Two painted castings of a servo motor meet in a flat joint that must keep out dust and splashed water or oil. Metal stops hold the closed joint at a gap of 0.8 mm, whatever the screws do. Seen along the shaft, the outside is 84.4 mm across, with four lobes 52.8 mm wide and corners recessed to a radius of 42.3. One casting has a raised centre that starts 3.1 mm inside this outline all the way round, and the other meets the joint with a wall 2.85 mm thick. The four clamping screws pass inside the raised centre. The joint is opened now and then for service, and it lies away from the hot winding. Ten thousand are needed each year.

NBR stands oil and is enough for a joint away from the winding. A flat ring cut from sheet on a steel-rule die costs little, and the die follows the lobed outline as easily as a circle; an O-ring would need a groove of that shape in a 2.85 mm wall.

The sheet is 1 mm thick. Closed to 0.8 mm it is squeezed by 20%, and since the metal stops set the gap, overtightened screws cannot crush it.

The ring is 3 mm wide, so it covers nearly the whole 2.85 mm wall. Its outer edge lies 0.05 mm inside the castings until the joint is closed. Rubber keeps its volume, so the 2.8 mm under the wall, squeezed by 0.2 mm, must move out by 2.8 x 0.2 / 0.8 = 0.7 mm in all. The raised centre stops the inner edge after 0.05 mm; some rubber can rise into the 0.25 mm between the centre and the wall, and the rest goes outward. The outer edge then stands some 0.3 to 0.7 - 0.05 - 0.05 = 0.6 mm proud and shows as a thin black line, which does the seal no harm. Its inner edge clears the raised centre by 0.05 mm, which locates it while the joint is closed. The screws pass inside, so it has no holes that could leak.

The part in OpenSCAD (millimetres):

```openscad
// Housing gasket.

$fn = 96;

GASKET = 1;
BODY = 84.4;
LOBE = 52.8;
RECESS = 29.1;
LOBE_R = 3.5;
RECESS_R = 6;
PLATEAU_PLAY = 0.25;
WALL = 2.85;
eps = 0.01;

// A point [x, y] turned about the z axis.
function turned(point, angle) = [
    point[0] * cos(angle) - point[1] * sin(angle),
    point[0] * sin(angle) + point[1] * cos(angle)
];

// Rounds the outer corners to radius tip and the inner ones to radius root.
module rounded(tip, root) {
    offset(r = tip) offset(delta = -tip)
        offset(r = -root) offset(delta = root)
            children();
}

// The lobed outline of the body, or a line that runs `inset` inside it.
module body_outline(inset = 0) {
    slope = atan2(RECESS - LOBE / 2, BODY / 2 - RECESS);
    lobe = LOBE / 2 - inset * (1 - sin(slope)) / cos(slope);
    recess = RECESS - inset / (cos(slope) + sin(slope));
    tip = max(LOBE_R - inset, 2);
    quarter = [[BODY / 2 - inset, lobe], [recess, recess], [lobe, BODY / 2 - inset]];

    rounded(tip, RECESS_R + inset)
        polygon([for (k = [0:3], corner = quarter) turned(corner, 90 * k)]);
}

difference() {
    linear_extrude(height = GASKET)
        body_outline(0.05);
    translate([0, 0, -eps])
        linear_extrude(height = GASKET + 2 * eps)
            body_outline(WALL + PLATEAU_PLAY - 0.05);
}
```
